- Keeps a fibre adapter in its panel window while two screws are driven; the screws carry the cords afterwards. It must let go when pinched by hand from behind.
- Datum: z 0 at the adapter's middle plane, positive rearwards; x, y from its centre.
- Seat on the adapter, open towards +x, z 2.25 to 11.55: flat back at x 4.4; ramps from y ±5.23 there to ±6.18 at x 3.75; sides widening to ±6.25 at x -4.2; then corners falling inwards at 75° to the sides. A step 0.15 high closes the seat's rear end at the sides.
- Panel: z 1.5 to 3.12. Its window, 13.08 (y) × 9.68 (x), passes over the seat from the rear end.
- Indoors, -25 to +70 °C.
- 96,000 needed a year.

A single strip can do both jobs: grip the adapter and catch the panel. I bend 0.15 mm stainless 301 into a U, 12.4 mm between the legs. Outside it is 12.7 mm, so it passes the window. Each leg ends in a 75° hook that reaches 0.7 mm inwards. The hooks land on the ramps, spread, and close round the far corners.

A tongue 3 mm wide and 7 long is cut free in each leg and bent out by 7°. Its tip stands about 0.65 mm outside the window's edge and 0.2 mm behind the panel, so it springs out without rubbing. While folding in, the tongue is stressed most with the window's edge some 3.3 mm from its root: 3 × 190,000 × 0.15 × 0.2/(2 × 3.3²) = 785 MPa. The strip is therefore bought hard-rolled, and the U and hooks are bent to 0.6 mm inside, four thicknesses. The quantity suits a progressive die, which forms the hooks before the legs.

The part in FreeCAD (millimetres):

```python
"""Panel clip."""

import math

import FreeCAD as App
import Part
from FreeCAD import Vector

FLANGE_T = 1.5
CLIP_T, CLIP_R, CLIP_Z, CLIP_L = 0.15, 0.6, 2.3, 9.2
CLIP_BACK = 4.4
CLIP_SPAN = 12.4
HOOK_X, HOOK_ANGLE, HOOK_L = -3.75, 75, 0.25  # each leg hooks round the far corner of its seat
BARB_W, BARB_L, BARB_R, BARB_ANGLE, BARB_GAP = 3, 7, 1.5, 7, 0.4
BARB_Z = FLANGE_T + 1.8  # the tongues' tips lie 1.8 behind the flange
BARB_X = (CLIP_BACK - CLIP_R + HOOK_X) / 2

inner, mid, root = CLIP_SPAN / 2, CLIP_T / 2, BARB_Z + BARB_L


def on_arc(x, y, radius, angle):
    """The point at an angle on the circle round (x, y)."""
    a = math.radians(angle)
    return Vector(x + radius * math.cos(a), y + radius * math.sin(a), 0)


def profile(curves):
    """The flat face inside a closed chain of curves."""
    return Part.Face(Part.Wire([curve.toShape() for curve in curves]))


bend_x, corner_y = CLIP_BACK - CLIP_R, inner - CLIP_R
outer_r = CLIP_R + CLIP_T
back_out = Vector(CLIP_BACK + CLIP_T, 0, 0)
back_in = Vector(CLIP_BACK, 0, 0)
bend_out = [on_arc(bend_x, corner_y, outer_r, a) for a in (0, 45, 90)]
bend_in = [on_arc(bend_x, corner_y, CLIP_R, a) for a in (90, 45, 0)]
hook_out = [on_arc(HOOK_X, corner_y, outer_r, 90 + a) for a in (0, HOOK_ANGLE / 2, HOOK_ANGLE)]
hook_in = [on_arc(HOOK_X, corner_y, CLIP_R, 90 + a) for a in (HOOK_ANGLE, HOOK_ANGLE / 2, 0)]
end_out = on_arc(hook_out[2].x, hook_out[2].y, HOOK_L, 180 + HOOK_ANGLE)
end_in = on_arc(end_out.x, end_out.y, CLIP_T, HOOK_ANGLE - 90)

clip = profile([
    Part.LineSegment(back_out, bend_out[0]),
    Part.Arc(*bend_out),
    Part.LineSegment(bend_out[2], hook_out[0]),
    Part.Arc(*hook_out),
    Part.LineSegment(hook_out[2], end_out),
    Part.LineSegment(end_out, end_in),
    Part.LineSegment(end_in, hook_in[0]),
    Part.Arc(*hook_in),
    Part.LineSegment(hook_in[2], bend_in[0]),
    Part.Arc(*bend_in),
    Part.LineSegment(bend_in[2], back_in),
    Part.LineSegment(back_in, back_out),
]).extrude(Vector(0, 0, CLIP_L))
clip.translate(Vector(0, 0, CLIP_Z))

window = Part.makeBox(
    BARB_W + 2 * BARB_GAP, 4 * CLIP_T, BARB_L + BARB_GAP,
    Vector(BARB_X - BARB_W / 2 - BARB_GAP, inner - 2 * CLIP_T, BARB_Z - BARB_GAP),
)

# the tongue that springs out behind the plate
bend_y = inner + CLIP_T + BARB_R
straight = BARB_L - (BARB_R + mid) * math.radians(BARB_ANGLE)
barb_out = [on_arc(bend_y, root, BARB_R, 180 + a) for a in (0, BARB_ANGLE / 2, BARB_ANGLE)]
barb_in = [on_arc(bend_y, root, BARB_R + CLIP_T, 180 + a) for a in (BARB_ANGLE, BARB_ANGLE / 2, 0)]
tip_out = on_arc(barb_out[2].x, barb_out[2].y, straight, BARB_ANGLE - 90)
tip_in = on_arc(tip_out.x, tip_out.y, CLIP_T, 180 + BARB_ANGLE)

tongue = profile([
    Part.LineSegment(barb_in[2], barb_out[0]),
    Part.Arc(*barb_out),
    Part.LineSegment(barb_out[2], tip_out),
    Part.LineSegment(tip_out, tip_in),
    Part.LineSegment(tip_in, barb_in[0]),
    Part.Arc(*barb_in),
]).extrude(Vector(0, 0, BARB_W))
# stand the profile up: its x runs along Y, its y along Z
tongue.Placement = App.Placement(
    Vector(BARB_X - BARB_W / 2, 0, 0), App.Rotation(Vector(1, 1, 1), 120)
)

half = clip.cut(window).fuse(tongue)
result = half.fuse(half.mirror(Vector(0, 0, 0), Vector(0, 1, 0))).removeSplitter()
Part.show(result)
```
